Please design the lid for the cable box on the left side of a welding robot's turret. It comes off when the harness is fitted or changed.

Datum: y runs back from the turning axis, z up from the floor. The box's flat face lies 1.6 mm, its draft, inside the corners (−110, 261), (45, 261), (70, 196), (145, 196), (145, 380), (0, 380) and (−110, 322), with a frame about 15 mm wide. The corners are rounded, in this order, with radii of 8, 20, 12, 12, 24, 20 and 10 mm. A foam gasket lies on it, 1 mm thick when squeezed. M5 threads are at (−101, 270), (−101, 316), (5, 371), (132, 367), (135, 206), (77, 206) and (20, 270).

The lid carries a welding current feed-through with an M20 thread at (104, 230), whose 4 mm peg sits 17 mm behind it. It also carries an M5 cable clip outside at (−20, 300) and an M5 cable clamp inside at (64, 322). The stiff 70 mm² cable tugs at them as the arm moves. Spatter and dust, IP54. We need 300 a year.

The lid is flat and has only round holes, so it is laser-cut from mild steel sheet, tumbled to break its edges and powder coated. Steel stands up to spatter, and 300 a year would not pay for a press tool.

It is 2 mm thick. The longest gap between screws is 161 mm, at the rear edge, and the lid must press the foam there too. Stiffness grows with the cube of thickness, so 2 mm is eight times as stiff as 1 mm. It also gives the feed-through's lock nut and the cable clips a firm seat.

The outline lies 2 mm inside the given corners, so it stays 0.4 mm within the edge of the box's face. Nine 5.5 mm holes take the seven lid screws and the two clip screws. The feed-through has a 20.3 mm hole, and a 4.2 mm hole beside it takes the peg, so that the cable cannot turn the fitting loose.

The model, in FreeCAD:

```python
"""Turret cover, drawn flat: x and y here are the brief's y and z. The outer face is on z = 0, and the box lies toward +z."""

import FreeCAD as App
import Part
from FreeCAD import Vector
from math import acos, atan2, cos, degrees, hypot, pi, radians, sin


def polar(r, angle, at=(0, 0)):
    return (at[0] + r * cos(radians(angle)), at[1] + r * sin(radians(angle)))


def corners(points):
    """The outline of an anticlockwise polygon whose corners (u, v, r) are rounded."""
    circles = []
    for before, (u, v, r), after in zip(points[-1:] + points[:-1], points, points[1:] + points[:1]):
        a, b = (Vector(p[0] - u, p[1] - v, 0).normalize() for p in (before, after))
        centre = Vector(u, v, 0) + (a + b).normalize() * (r / sin(acos(a.dot(b)) / 2))
        circles.append((centre.x, centre.y, r if b.cross(a).z > 0 else -r))
    return circles


def arcs(outline):
    """Start, middle and end of each arc of an outline."""
    normals = [atan2(b[1] - a[1], b[0] - a[0]) - acos((a[2] - b[2]) / hypot(b[0] - a[0], b[1] - a[1])) for a, b in zip(outline, outline[1:] + outline[:1])]
    found = []
    for k, (u, v, r) in enumerate(outline):
        sweep = (normals[k] - normals[k - 1]) % (2 * pi) - 2 * pi * (r < 0)
        found.append([Vector(*polar(r, degrees(normals[k - 1] + f * sweep), (u, v)), 0) for f in (0, 0.5, 1)])
    return found


def sketch(outline):
    bends = arcs(outline)
    edges = []
    for (start, middle, end), following in zip(bends, bends[1:] + bends[:1]):
        edges.append(Part.Arc(start, middle, end).toShape())
        edges.append(Part.LineSegment(end, following[0]).toShape())
    return Part.Face(Part.Wire(edges))


BOX_TOP = 380
CABLE_BOX = corners([(-110, 261, 8), (45, 261, 20), (70, 196, 12), (145, 196, 12), (145, BOX_TOP, 24), (0, BOX_TOP, 20), (-110, 322, 10)])
TURRET_COVER_SCREWS = [(-101, 270), (-101, 316), (5, 371), (132, 367), (135, 206), (77, 206), (20, 270)]
TURRET_CLIP = (-20, 300)
INNER_CLIP_SCREW = (64, 322)

WELD_OUTLET_AT, OUTLET_PEG = (104, 230), 17  # the peg keeps the feed-through from turning
thickness = 2
outline = [(y, z, r - 2) for y, z, r in CABLE_BOX]
holes = [(5.5, TURRET_COVER_SCREWS + [INNER_CLIP_SCREW, TURRET_CLIP]), (20.3, [WELD_OUTLET_AT]), (4.2, [polar(OUTLET_PEG, 0, WELD_OUTLET_AT)])]

plate = sketch(outline).extrude(Vector(0, 0, thickness))
drills = [Part.makeCylinder(d / 2, thickness + 2, Vector(u, v, -1)) for d, spots in holes for u, v in spots]

result = plate.cut(drills)
Part.show(result)
```
